Steel pipes, 6 mm outside and 2 mm inside, carry fuel from our diesel's injection pump to its six injectors. Each pipe end needs a sealing piece: 12 per engine, 480 a year.

Datum: the end face of the pump's or injector's connection.

- **Connection:** a 60° conical recess, 7.5 mm wide at the face, leading to a passage of 2 mm in the pump or 2.5 mm in the injector. Outside it has an M14 × 1.5 thread.
- **Union nut:** slides on the pipe through a 6.5 mm hole. From its inner shoulder to its mouth it is 18 mm deep, and at least 10 mm of thread must engage.

The injectors open at 260 bar; allow 600 bar for peaks, 750 times a minute. The joint must seal metal to metal and be opened and closed again at service. Diesel fuel, engine heat and vibration.

The piece must seal a 60° recess, hold the pipe and give the nut a shoulder to push on. It is a small round part with everything on one axis, so I turn it from bar. S235 is soft enough to bed into the recess when the nut is tightened, and it brazes well.

The nose is a 60° cone that reaches 3.5 mm into the recess, with a 2 mm bore that continues the pipe's. Behind it the body is 10 mm across, which passes inside the nut's thread. It ends 8 mm above the face, so 10 mm of the nut's 18 mm is left for the thread.

The pipe sits in a socket 6.1 mm wide and 8 mm deep. The gap of 0.05 mm all round draws in silver solder. At 600 bar the pipe is pushed out with 60 × π × 3² = 1.7 kN. Over π × 6 × 8 = 151 mm² of joint that is 11 MPa.

The model, in build123d:

```python
"""Pipe nipple."""

from math import acos, radians, sin, tan
from build123d import *

X, Y, Z = Vector(1, 0, 0), Vector(0, 1, 0), Vector(0, 0, 1)
ADD = Mode.ADD
FUEL_PIPE_D = 6
NIPPLE = (10, 8)
CONE_D, CONE_SLOPE = 7.5, tan(radians(30))  # ISO 2974: a cone of 60 degrees in each M14 x 1.5 connection
PIPE_WALL = 2
FLOOR = Location()


def rounded(points, radii, closed):
    """A wire through the points, with its corners rounded."""
    points, edges, marks = [Vector(*p) for p in points], [], []
    for k, (p, r) in enumerate(zip(points, radii)):
        if not r or not closed and k in (0, len(points) - 1):
            marks.append((p, None, p))
            continue
        a, b = (points[k - 1] - p).normalized(), (points[(k + 1) % len(points)] - p).normalized()
        half = acos(a.dot(b)) / 2
        marks.append((p + a * (r / tan(half)), p + (a + b).normalized() * (r / sin(half) - r), p + b * (r / tan(half))))
    for k, (start, middle, end) in enumerate(marks):
        if middle is not None:
            edges.append(Edge.make_three_point_arc(start, middle, end))
        following = marks[(k + 1) % len(marks)][0]
        if (closed or k < len(marks) - 1) and (following - end).length > 1e-6:
            edges.append(Edge.make_line(end, following))
    return Wire(edges)


def outline(points):
    return Face(rounded([p[:2] for p in points], [p[2] if len(p) > 2 else 0 for p in points], True))


def turned(axis, profile, at=(0, 0, 0), mode=ADD, place=FLOOR):
    """A profile of (along, radius), revolved about an axis through a point."""
    along, out = {"X": (X, -Z), "Y": (Y, -Z), "Z": (Z, Y)}[axis]
    revolve(place * (Plane(at, along, along.cross(out)) * outline(profile)), Axis(at, along).located(place), mode=mode)


NIPPLE_TIP, FUEL_BORE = -3.5, FUEL_PIPE_D - 2 * PIPE_WALL

(d, top), socket = NIPPLE, (FUEL_PIPE_D + 0.1) / 2
with BuildPart() as p:
    turned("Z", [(NIPPLE_TIP, FUEL_BORE / 2), (NIPPLE_TIP, CONE_D / 2 + NIPPLE_TIP * CONE_SLOPE), ((d - CONE_D) / 2 / CONE_SLOPE, d / 2), (top - 0.5, d / 2), (top, d / 2 - 0.5),
                 (top, socket), (0, socket), (0, FUEL_BORE / 2)])

result = p.part
```
